The keypad panel on a foam drone also carries the antenna, and a knock on that can pull about 17 N on each of the panel's two M3 x 8 screws, which soft foam can't hold; this part holds one screw in the foam. Its datum is the axis of a vertical 12.2 mm bore through a foam boss 20 mm across, at the boss's lower face, with open space below. The panel is 3.5 mm thick and slopes down outboard at 20 degrees; the screw stands square to it and passes the panel's underside 1 mm outboard of the axis and 12.3 mm up. Each aircraft has two, so 400 a year, and it must last outdoors.

The pull must reach the foam as pressure and not through glue alone. So a 12 mm post fills the bore, and an 18 mm flange, 1.8 mm thick, bears on the boss from below. The ring of foam above the flange is 138 mm², and 17 N presses it with 0.12 MPa.

The post's top is cut at 20 degrees, just under the panel, so that the screw clamps panel to post and doesn't crush foam. A 4 mm hole, 6.5 mm deep and square to that slope, takes a melted-in M3 insert, since the panel comes off for service.

It is ASA, printed on its flange, so the slope faces up and needs no support.

The part in build123d (millimetres):

```python
"""Panel anchor."""

import math
from functools import cache
from build123d import *

SIDES = (1, -1)  # starboard, port
PANEL_Y, PANEL_TOP, PANEL_R, PANEL_SLOPE, PANEL_T = -173, 51.8, 115, 20, 3.5
PANEL_SCREW_RUN = 36
ANCHOR_X, ANCHOR_D, ANCHOR_Z = 71, 12, 17


def slope(side):
    """The top of the keypad panel where its arch runs into the straight slope."""
    a = math.radians(PANEL_SLOPE)
    return Pos(side * PANEL_R * math.sin(a), PANEL_Y, PANEL_TOP - PANEL_R * (1 - math.cos(a))) * Rot(0, side * PANEL_SLOPE, 0)


def panel_screw_places():
    return [slope(side) * Pos(side * PANEL_SCREW_RUN, 0, 0) for side in SIDES]


@cache
def make_panel_anchor():
    seat = Pos(-ANCHOR_X, -PANEL_Y, -ANCHOR_Z) * panel_screw_places()[0] * Pos(0, 0, -PANEL_T - 0.08)
    with BuildPart() as part:
        Cylinder(ANCHOR_D / 2, 20, align=(Align.CENTER, Align.CENTER, Align.MIN))
        Cylinder(ANCHOR_D / 2 + 3, 1.8, align=(Align.CENTER, Align.CENTER, Align.MAX))
        split(bisect_by=Plane(seat), keep=Keep.BOTTOM)
        with Locations(seat):
            Hole(2, 6.5)
    return part.part


result = make_panel_anchor()
```
